A band of light round a robot's body shows its state. This part brings the light from an LED strip inside to the front of the body.

Datum: the body's centre line, y forward.
- The finished outside follows the covers: 256 mm half width, a front arc of 1,750 mm radius reaching y = 310, and 28 mm corners. A 0.5 mm diffuser film goes on outside.
- Both ends stop at y = 149.2. The left one is 1.2 mm from a cover of the camera tower, and the right one 0.6 mm from the next light ring.
- The part rests on an aluminium deck. Five steel sleeves, 9 mm in diameter with 15 mm heads, stand at (±140.6, 283.6), (235.8, 205), (−235.8, 168) and (−235.8, 210). The heads' undersides are 15.7 mm above the deck.
- The LED strip is 10 mm high and is bonded along the inner edge. A duct's face is at y = 268.
- Temperature changes by 20 K.
- 250 a year.

Light has to enter at one edge and leave at the other, so I cut the part from clear 15 mm acrylic sheet. The laser leaves the edges glossy, and no tool is needed.

The band is 31.5 mm deep. This gives the light of neighbouring LEDs room to mix, leaves space for the sleeves, and keeps the strip clear of the duct.

Acrylic grows about 0.05 mm per metre and kelvin more than the aluminium below. Over the 472 mm between the side sleeves, 20 K makes 0.47 mm. The five holes are therefore 9.6 mm round the 9 mm sleeves. That gives 0.3 mm at each hole, or 0.6 mm between a pair. With 0.7 mm under the sleeve heads, a ring of 15 mm floats. But sheet sold as 15 mm may be up to 16.9 mm thick if it is cast, or 15.75 mm if it is extruded, and the heads would then clamp the ring. Each sheet must be measured before it is cut, and none over 15.5 mm used.

The part in FreeCAD (millimetres):

```python
"""Front light ring. z = 0 is the floor, and the deck's top is at z = 270."""

import math
import FreeCAD as App
import Part
from FreeCAD import Vector


def pair(size):
    return (-size, size)


def tan(degrees):
    return math.tan(math.radians(degrees))


WALL = 3  # all covers
SEAM = 1.2  # gap between covers
GLUE = 0.05
RING_Z, RING_H, RING_W, RING_HOLE, RING_FILM = 270, 15, 32, 9.6, 0.5
RING_SLEEVE, RING_FLANGE = (4.3, 9, RING_H + 0.7), (15, 1.5)  # the screws clamp the sleeves, and the acrylic floats under their flanges
RING_SCREW_Z = RING_Z + RING_SLEEVE[2] + RING_FLANGE[1]
WAIST_Z = 665
RING_PLAN = (256, 310, -252, 1750, 2400, 28, 105)
WAIST_PLAN = (230, 283, -228, 850, 2000, 26, 80)
TOWER_HALF = 148
FLANK_Y = TOWER_HALF + SEAM  # where the body's covers end beside the tower
BRACKET_W = 26
BRACKET_PAD = 22
BRACKET_HOLE = 17
SHELL_FIXES = {"Front shell": [("front", x) for x in (-142, 142)], "Rear shell": [("rear", x) for x in (-120, 120)], "Right panel": [("right", y) for y in (-118, 75, 205)], "Left panel": [("left", y) for y in (168, 210)]}


def plan(inset, z):
    """The edges of the plan in front of the tower, from the right flank to the left."""
    half, nose, _, nose_crown, _, front_r, _ = RING_PLAN
    centre_y = nose - nose_crown
    half -= inset
    crown = nose_crown - inset
    r = max(front_r - inset, 14)

    # The corner's arc touches the flank and the crowned nose
    corner_x = half - r
    corner_y = centre_y + math.sqrt((crown - r) ** 2 - corner_x ** 2)
    angle = math.atan2(corner_y - centre_y, corner_x)

    def corner(a, side):
        return Vector(side * (corner_x + r * math.cos(a)), corner_y + r * math.sin(a), z)

    right, left = ([corner(a, side) for a in (0, angle / 2, angle)] for side in (1, -1))
    return [
        Part.LineSegment(Vector(half, FLANK_Y, z), right[0]).toShape(),
        Part.Arc(*right).toShape(),
        Part.Arc(right[2], Vector(0, centre_y + crown, z), left[2]).toShape(),
        Part.Arc(left[2], left[1], left[0]).toShape(),
        Part.LineSegment(left[0], Vector(-half, FLANK_Y, z)).toShape(),
    ]


def ring_band(outer, inner, z):
    right, left = (
        Part.LineSegment(Vector(side * (RING_PLAN[0] - outer), FLANK_Y, z), Vector(side * (RING_PLAN[0] - inner), FLANK_Y, z)).toShape()
        for side in (1, -1)
    )
    return Part.Face(Part.Wire(plan(outer, z) + [left] + plan(inner, z)[::-1] + [right]))


SHELL_LEAN = 4


def on_wall(wall, along, z, low, high, lean):
    """The hole of a cover bracket on the inside of a wall that runs from one (height, plan) to another."""
    way = 1 if wall in ("front", "right") else -1

    def point(s, height):
        share = (height - low[0]) / (high[0] - low[0])
        if wall in ("right", "left"):
            return Vector(way * (low[1][0] + (high[1][0] - low[1][0]) * share - WALL), s, height)
        k = 1 if way > 0 else 2
        depths = [abs(p[k]) - p[k + 2] + math.sqrt((p[k + 2] - WALL) ** 2 - s ** 2) for p in (low[1], high[1])]
        return Vector(s, way * (depths[0] + (depths[1] - depths[0]) * share), height)

    left, right = (point(along + s, z) for s in pair(BRACKET_W / 2))
    middle = (left + right) * 0.5
    inward = (right - left).cross(Vector(0, 0, 1))
    inward.normalize()
    inward = inward * -math.copysign(1, inward.dot(middle))
    proud = max((point(along + s, z + BRACKET_PAD) - middle).dot(inward) for s in pair(BRACKET_W / 2)) - BRACKET_PAD * tan(lean)
    return middle + inward * (max(proud, 0) + GLUE + BRACKET_HOLE)


SHELL_WALLS = ((RING_Z + RING_H, RING_PLAN), (WAIST_Z + 1, WAIST_PLAN))
RING_SCREWS = [on_wall(*fix, RING_SCREW_Z, *SHELL_WALLS, SHELL_LEAN) for fixes in SHELL_FIXES.values() for fix in fixes]

ring = ring_band(RING_FILM, RING_W, RING_Z).extrude(Vector(0, 0, RING_H))
for screw in RING_SCREWS:
    if screw.y > FLANK_Y:
        # room for the acrylic to grow
        ring = ring.cut(Part.makeCylinder(RING_HOLE / 2, RING_H + 2, Vector(screw.x, screw.y, RING_Z - 1)))

result = ring
Part.show(result)
```
